This part closes the top of a water valve, guides and seals its stem, and carries the actuator. Heights are from its sealing face on the body. Below are an M36 x 1.5 thread, 13 mm deep, and a 37 x 2 O-ring in a recess 41 mm across. The 7.96 mm stem slides by about 3 mm; the plug on it stands at -18.2 mm when open and may rise 0.5 mm. Two 8 x 1.5 O-rings, a 1 mm back-up ring 10.4 mm across and an M14 x 1 gland, 8.5 mm long below its flange, seal the stem. Above, a 24 mm spring stands at +1 mm round the gland, under a 25 mm cup. An M32 x 1 collar seats at +24.5 mm, with a 4 mm pin at +28.5 mm, pressed into it from one side and ending 13.5 mm from the stem's axis. It brings 860 N upward and 3.5 N m. Water is at 16 bar, 24 in test. Ten a year.

Nearly every surface is round about the stem, so the part is turned from brass bar, which cuts freely and stands water. The hexagon, 50 mm across flats, and the neck's four ribs are milled.

The nose ends at -17.7 mm, where it stops the rising plug after 0.5 mm. The seal box is 10.4 mm across, which leaves 1.2 mm for a 1.5 mm cord: a squeeze of a fifth. The 48 mm flange covers the O-ring's recess.

Above, a 26 mm well gives the cup 0.5 mm a side. A 2.5 mm drain just over its floor lets out water that passes the seals. Under the drain, 1.25 mm is left over the O-ring's recess, and 24 bar bends it with 5 MPa. The thinnest wall that takes the actuator's pull is at the collar thread's relief, 30.6 mm outside and 26 mm inside. It has 204 mm², so 860 N pulls it with 4 MPa. The pin hole just above is 4.1 mm, so that the pin slides in and keys the collar. It can't be drilled in the loose part, as the threads decide where the collar's hole comes to stand. With the bonnet tight in the body and the collar tight on it, both are drilled 3.9 mm, before seals and cup go in; then the collar comes off, its hole is reamed to 3.98 mm for the pin's press fit, and this hole alone is opened to 4.1 mm.

The model, in build123d:

```python
"""Bonnet."""

import math
from build123d import *

EDGE = 0.3  # broken edges
LEAD_IN = 0.5  # chamfer of spigots, shaft ends and bores
SLIP = 0.1  # on the hole of a pin that slides in
STROKE = 3  # of the actuator
SEAT_SQUEEZE = 0.2  # the last of the stroke presses the seat's lip into the rubber disc
PIPE_Z = 74
NECK_H = 36
DECK_TOP = 2
BONNET_M, BONNET_PITCH = 36, 1.5
SEAT_H = 3
SEAT_Z = PIPE_Z + DECK_TOP
DISC_PROUD = 0.5
DISC_Z = SEAT_Z + SEAT_H + STROKE - SEAT_SQUEEZE
PLUG_H = 9.5
PLUG_Z = DISC_Z + DISC_PROUD
STEM_D = 8
STEM_Z = PLUG_Z + PLUG_H
BACK_SEAT = 0.5  # the stem can rise this much further when the actuator is off the valve
BONNET_Z = PIPE_Z + NECK_H
BONNET_FLANGE_D, BONNET_FLANGE_H = 48, 7
BONNET_AF, BONNET_CORNER_D, BONNET_HEX_H, BONNET_BEVEL = 50, 56, 8, 1.5
BONNET_NECK_D, BONNET_NECK_H = 32, 9.5
RIB_W, RIB_D, RIB_FILLET, RIBS = 5, 40, 2, 4
BONNET_SPIGOT, BONNET_RELIEF, BONNET_NOSE_D = 13, 3, 14
BONNET_NOSE = BONNET_Z - STEM_Z - BACK_SEAT
COLLAR_SEAT = BONNET_FLANGE_H + BONNET_HEX_H + BONNET_NECK_H
COLLAR_M, COLLAR_THREAD, FINE, FINE_RELIEF = 32, 7.5, 1, 2
BONNET_H = COLLAR_SEAT + COLLAR_THREAD
WELL_D, WELL_FLOOR, DRAIN_D, DRAIN_Z = 26, 1, 2.5, 2.5  # room for cup and valve spring; it drains to the rear
STEM_SEAL_ROOM = 2.1
BACK_UP_T = 1
BOX_D = 10.4
GLAND_M, GLAND_NOSE, GLAND_THREAD, GLAND_RELIEF = 14, 3.5, 3.5, 1.5
GLAND_TAPPED, GLAND_BORED = 5.5, 7  # below the well's floor
GLAND_L = GLAND_NOSE + GLAND_THREAD + GLAND_RELIEF
BOX_FLOOR = WELL_FLOOR - GLAND_L - 2 * STEM_SEAL_ROOM - BACK_UP_T
COLLAR_GROOVE_Z = 2.5
COLLAR_GROOVE_W = 3
KEY_PIN_D = 4
KEY_PIN_Z = COLLAR_GROOVE_Z + COLLAR_GROOVE_W / 2
ABOVE = (Align.CENTER, Align.CENTER, Align.MIN)


def turned(*corners):
    """The half section of a round piece, through corners (diameter, z) or (diameter, z, chamfer)."""
    spots = [Vector(corner[0] / 2, corner[1]) for corner in corners]
    points = []
    for k, (corner, spot) in enumerate(zip(corners, spots)):
        if len(corner) == 2:
            points.append(spot)
        else:
            points += [spot + (spots[n % len(spots)] - spot).normalized() * corner[2] for n in (k - 1, k + 1)]
    with BuildSketch(Plane.XZ) as half:
        with BuildLine():
            Polyline(*points, close=True)
        make_face()
    return half.sketch


def root(thread, pitch):
    """The diameter of a thread's relief groove."""
    return thread - 1.4 * pitch


hexagon, neck = BONNET_FLANGE_H, BONNET_FLANGE_H + BONNET_HEX_H
relief, collar_relief = root(BONNET_M, BONNET_PITCH), root(COLLAR_M, FINE)
with BuildPart() as bonnet:
    revolve(turned(
        (STEM_D, -BONNET_NOSE, EDGE), (BONNET_NOSE_D, -BONNET_NOSE, LEAD_IN), (BONNET_NOSE_D, -BONNET_SPIGOT),
        (BONNET_M, -BONNET_SPIGOT, 1), (BONNET_M, -BONNET_RELIEF), (relief, -BONNET_RELIEF), (relief, 0),
        (BONNET_FLANGE_D, 0, EDGE), (BONNET_FLANGE_D, hexagon), (BONNET_CORNER_D, hexagon, LEAD_IN), (BONNET_CORNER_D, neck, BONNET_BEVEL),
        (RIB_D, neck), (RIB_D, COLLAR_SEAT), (collar_relief, COLLAR_SEAT), (collar_relief, COLLAR_SEAT + FINE_RELIEF),
        (COLLAR_M, COLLAR_SEAT + FINE_RELIEF), (COLLAR_M, BONNET_H, 0.7), (WELL_D, BONNET_H, LEAD_IN), (WELL_D, WELL_FLOOR),
        (GLAND_M, WELL_FLOOR), (GLAND_M, WELL_FLOOR - GLAND_TAPPED), (GLAND_M - FINE, WELL_FLOOR - GLAND_TAPPED),
        (GLAND_M - FINE, WELL_FLOOR - GLAND_BORED), (BOX_D, WELL_FLOOR - GLAND_BORED, LEAD_IN), (BOX_D, BOX_FLOOR),
        (STEM_D, BOX_FLOOR)), Axis.Z)
    with BuildSketch(Plane.XY.offset(hexagon)):
        Circle(BONNET_CORNER_D)
        RegularPolygon(BONNET_AF / 2, 6, major_radius=False, rotation=30, mode=Mode.SUBTRACT)
    extrude(amount=BONNET_HEX_H, mode=Mode.SUBTRACT)
    with BuildSketch(Plane.XY.offset(neck)) as bays:
        Circle(RIB_D)
        Circle(BONNET_NECK_D / 2, mode=Mode.SUBTRACT)
        with PolarLocations(RIB_D / 2, RIBS):
            Rectangle(RIB_D - BONNET_NECK_D + 2, RIB_W, mode=Mode.SUBTRACT)
        fillet([v for v in bays.vertices() if math.hypot(v.X, v.Y) < BONNET_NECK_D / 2 + 0.1], RIB_FILLET)
    extrude(amount=BONNET_NECK_H, mode=Mode.SUBTRACT)
    for diameter, z in ((DRAIN_D, DRAIN_Z), (KEY_PIN_D + SLIP, COLLAR_SEAT + KEY_PIN_Z)):
        with Locations(Plane((0, 0, z), z_dir=(0, 1, 0))):
            Cylinder(diameter / 2, BONNET_AF, align=ABOVE, mode=Mode.SUBTRACT)

result = bonnet.part
```
